The last lens of a microscope objective sits well behind the others. Design its mount, which also passes the clamping force on to the cells in front.

- Datum: the front face, bearing on the cell ahead.
- A clamp ring presses on the rear face, 18.8 mm behind the datum. Its flat underside spans 10.8 to 14.1 mm.
- It slides in a 13.8 mm H6 bore with 0.010 to 0.032 mm of play.
- The lens ahead, 10.4 mm across, reaches 3.8 mm into it from the front. The rim of the 10.8 mm lens cemented to it reaches 0.05 mm in.
- Its own lens is 12 mm (h6) and 2.6 mm thick on the axis, entering from the rear. Its rear face is crowned to R23.1 and stands 0.4 mm out of the mount, into the clamp ring's hole. A flat rim on the front face, outside 11.2 mm, belongs at 16.54 mm within 0.02.
- Dark inside, since light runs through it both ways.
- Quantity: 3,000 a year, used at 5 to 40 °C.

A plain tube does three jobs here: it holds the lens, keeps the long air gap and carries the clamp force. It is turned from brass bar, faced to 18.8 mm and blackened.

The 11.2 mm bore runs straight from the front to the lens seat. It clears the lens ahead by 0.4 mm all round, and the wider one cemented to it by 0.2 mm, and leaves the polished face open. With a 13.79 mm outside, the wall is 1.3 mm along most of the length.

At the rear, a 12.02 mm land, 0.7 mm long, centres the lens with 0.02 mm of play. Behind it a 12.52 mm well takes the cement, which thins the wall to 0.63 mm. The rear face still gives the clamp ring a bearing from 12.5 to 13.4 mm, outside the lens, so the glass carries none of the force. The ring overhangs the lens's rim, but its inner edge stays 0.24 mm above the crowned face. Seat, land and outside come from one chucking.

The part in CadQuery (millimetres):

```python
"""Rear cell."""

from math import copysign, sqrt
import cadquery as cq

PARFOCAL = 45  # shoulder to sample
WORKING_DISTANCE = 12  # nose to sample
SHOULDER_Z = PARFOCAL - WORKING_DISTANCE
EDGE = 0.2  # chamfer that clears a turned corner
FIT = 0.01  # least play of the barrel in the body, and of a cell in the barrel
BARREL_SEAT = -1.5
SHIM_H = 0.8
BARREL_Z = SHOULDER_Z + BARREL_SEAT - SHIM_H
LEDGE = -26.2
CELL_BORE_D = 13.8
FRONT_T = 3
MENISCUS_T = 2.2
FLINT_T = 2
CROWN_T = 4.3
REAR_D = 12
REAR_INNER_R = 260
FOCUS, FRONT_GAP, MIDDLE_GAP, REAR_GAP = 13.2, 1.7, 5.4, 12.8  # air on the axis, from the sample up
SLIP = 0.02  # play of a lens on its land
CELL_D = CELL_BORE_D - FIT
LAND_L, WELL = 0.7, 0.5  # the short land that centres a lens
REAR_CLEAR_D = 11.2
FRONT_CELL_H, MIDDLE_CELL_H, REAR_CELL_H = 3, 8.5, 18.8
FRONT_CELL_Z = BARREL_Z + LEDGE
MIDDLE_CELL_Z = FRONT_CELL_Z + FRONT_CELL_H
REAR_CELL_Z = MIDDLE_CELL_Z + MIDDLE_CELL_H
FRONT_Z = FOCUS - WORKING_DISTANCE
MENISCUS_Z = FRONT_Z + FRONT_T + FRONT_GAP
FLINT_Z = MENISCUS_Z + MENISCUS_T + MIDDLE_GAP
CROWN_Z = FLINT_Z + FLINT_T
REAR_Z = CROWN_Z + CROWN_T + REAR_GAP


def sag(radius, d):
    """How far a spherical face falls from its vertex to the diameter d."""
    return d * d / 4 / radius / (1 + sqrt(1 - (d / 2 / radius) ** 2))


def lens_seat(clear_d, lens_d, seat, mouth):
    """The bore round a lens, from the cell's mouth inward: cement well, lead-in, centring land and seat."""
    land_d, land = lens_d + SLIP, seat + copysign(LAND_L, mouth - seat)
    return [(land_d + WELL, mouth), (land_d + WELL, land + copysign(WELL, mouth - seat)), (land_d, land), (land_d, seat), (clear_d, seat)]


REAR_SEAT = lens_seat(REAR_CLEAR_D, REAR_D, REAR_Z - sag(REAR_INNER_R, REAR_CLEAR_D) - REAR_CELL_Z, REAR_CELL_H)


def half_section(outside, inside):
    """The sketch of a turned piece: both contours as (diameter, height), from the front to the rear."""
    return cq.Workplane("XZ").polyline([(d / 2, z) for d, z in outside + inside[::-1]]).close()


def broken(d, front, rear, edge=EDGE):
    """The contour of an outside diameter with a chamfer at each end."""
    return [(d - 2 * edge, front), (d, front + edge), (d, rear - edge), (d - 2 * edge, rear)]


result = half_section(
    broken(CELL_D, 0, REAR_CELL_H), [(REAR_CLEAR_D, 0), *REAR_SEAT[::-1]]
).revolve(360, (0, 0, 0), (0, 1, 0))
```
